A depth camera looks forward from a robot's mast, just under the screen. Its hood fixes it there and hides the cable. Datum: a point on the mast's flat front; x across, y up, z outward.
- Mast: 184 wide; two 3.4 mm holes at x = ±50, through which 2.9 mm tapping screws come from behind
- Camera's frame, 88 × 48, is bonded on the hood's face, centred 8 up and 39 out, looking 10° upward; the funnel behind it is 71 × 38 where it leaves the frame, and frame and camera reach 23 back
- Cable bush at the datum, 19 across and 1.5 high
- The screen's housing begins 42 above
- Knocks and wiping; no screws in sight
- 300 a year

With hidden screws and a tilted face, this needs bosses inside a closed shape, so I mould it in ABS. It is small enough for a simple tool even at 300 a year.

The wall is 2.5 mm. The hood tapers from 112 × 74 on the mast to 94 × 54 at the face, which gives every side ample draft and ends 5 mm below the screen's housing. The face stands 39 out and leans back 10° to aim the camera.

Its window is about 80 × 43. The funnel passes with at least 2.5 mm to spare, and a narrow rim is left all round for bonding the frame.

Two slim bosses, about 6 mm thick, run from the mast up into the walls at x = ±50. Their 2.4 mm holes are 10 deep, for the tapping screws from behind.

The model, in build123d:

```python
"""Camera hood."""

from build123d import *

SIDES = (1, -1)  # the robot's left, then its right
BASE = (Align.CENTER, Align.CENTER, Align.MIN)
HOOD_ROOT = (112, 74)
HOOD_FACE = (94, 54)
HOOD_OUT = 39
HOOD_RISE = 8
HOOD_LEAN = 10
HOOD_SCREWS, HOOD_WALL = [(s * 50, 0) for s in SIDES], 2.5
FUNNEL_FRAME = (88, 48)


def rounded(width, length, radius, z=0, grow=0, y=0):
    """A rectangle with round corners, parallel to the mast's front and grown all round by grow."""
    with BuildSketch(Plane(origin=(0, y, z))) as outline:
        RectangleRounded(width + 2 * grow, length + 2 * grow, radius + grow)
    return outline.sketch


HOOD_FRONT = Location((0, HOOD_RISE, HOOD_OUT), (-HOOD_LEAN, 0, 0))


def hood_form(wall=0):
    with BuildPart() as form:
        loft([rounded(*HOOD_ROOT, 14, 0, -wall), HOOD_FRONT * rounded(*HOOD_FACE, 9, -wall, -wall * 0.8)], ruled=True)
    return form.part


def hood_window():
    with BuildPart() as window:
        extrude(rounded(FUNNEL_FRAME[0] - 8, FUNNEL_FRAME[1] - 5, 4, HOOD_OUT - 9, y=HOOD_RISE), 20, taper=-1)
    return window.part


with BuildPart() as hood:
    add(hood_form())
    add(hood_form(HOOD_WALL), mode=Mode.SUBTRACT)
    with BuildPart(mode=Mode.PRIVATE) as bosses:
        with Locations(*HOOD_SCREWS):
            Cone(2.9, 3.3, HOOD_OUT + 5, align=BASE)
        add(hood_form(HOOD_WALL / 2), mode=Mode.INTERSECT)
    add(bosses.part)
    with Locations(*HOOD_SCREWS):
        Cone(1.2, 1.1, 10, align=BASE, mode=Mode.SUBTRACT)
    add(hood_window(), mode=Mode.SUBTRACT)

result = hood.part
```
